Between a robot's torso and its head a bare metal neck shaft shows. A collar should hide it and close the hole in the torso, turning with the neck.

Measured down from the top face of the shaft, on its axis:
- The shaft is 34 mm in diameter. At 12 mm down, on its rear side, is a radial M3 thread 7 mm deep.
- The torso's round hole is 100 mm across. Its edge lies 46 to 53 mm down, as the shoulders slope.
- The neck turns ±60° against the torso.
- The head nods ±20°. At full nod the front edge of its opening comes to 40 mm ahead of the axis, 36 mm down.
- The collar goes on from above before the head is fitted.
- It carries nothing but an occasional touch, and guests see it at eye level.
- 100 a year.

Since the collar turns in a round hole, it has to be a body of revolution. Its flared, hollow shape suits printing at this volume; I use ABS, then fill and paint it black.

The skirt is 98 mm across, which leaves 1 mm all round in the torso's hole. It reaches 56 mm down, below the lowest part of the sloping edge, so no gap opens at any turn. Its wall is 2.5 mm.

From there the collar narrows to about 50 mm at the top. The slope is set by the chin: at full nod the head's edge still passes with about 1 mm of room.

The upper 22 mm slide over the shaft with a 34.4 mm bore and keep the collar upright. One M3 × 10 screw from behind holds it. Its head sits in a 6.5 mm recess, and 3.8 mm of plastic lies beneath it, so 6 mm of thread engage.

The part in FreeCAD (millimetres):

```python
"""Neck collar. Z runs up the neck's axis from the robot's floor, with the top face of the shaft at 1424; X points forward."""

from math import sin, tan

import FreeCAD as App
import Part
from FreeCAD import Vector

COLLAR_SCREW_Z = 1412
X = Vector(1, 0, 0)
CLEAR = {2: 2.4, 2.5: 2.9, 3: 3.4, 4: 4.5, 5: 5.5, 6: 6.6, 8: 9}


def outline(corners):
    """A polygon in the XZ plane through (x, z) or (x, z, corner radius)."""
    points, arcs = [Vector(c[0], 0, c[1]) for c in corners], []
    for a, p, b, (_, _, *r) in zip(points[-1:] + points, points, points[1:] + points[:1], corners):
        u, v = (a - p).normalize(), (b - p).normalize()
        half = u.getAngle(v) / 2
        arcs.append([p + u * (r[0] / tan(half)), p + (u + v).normalize() * (r[0] * (1 / sin(half) - 1)), p + v * (r[0] / tan(half))] if r else [p])
    edges = []
    for a, b in zip(arcs, arcs[1:] + arcs[:1]):
        if len(a) == 3:
            edges.append(Part.Arc(*a).toShape())
        edges.append(Part.makeLine(a[-1], b[0]))
    return Part.Face(Part.Wire(edges))


def recesses(seats, out, d, head, floor):
    """Screw holes, counterbored from outside down to the seats of the heads."""
    tools = []
    for seat in seats:
        tools.append(Part.makeCylinder(head / 2, 90, seat, out))
        tools.append(Part.makeCylinder(d / 2, floor, seat, -out))
    return tools


profile = outline([(49, 1368), (49, 1379, 4), (26, 1399, 18), (25, 1422), (17.2, 1422), (17.2, 1400), (46.5, 1377), (46.5, 1368)])
collar = profile.revolve(Vector(0, 0, 0), Vector(0, 0, 1), 360)
for tool in recesses([Vector(-21, 0, COLLAR_SCREW_Z)], -X, CLEAR[3], 6.5, 5):
    collar = collar.cut(tool)

result = collar
Part.show(result)
```
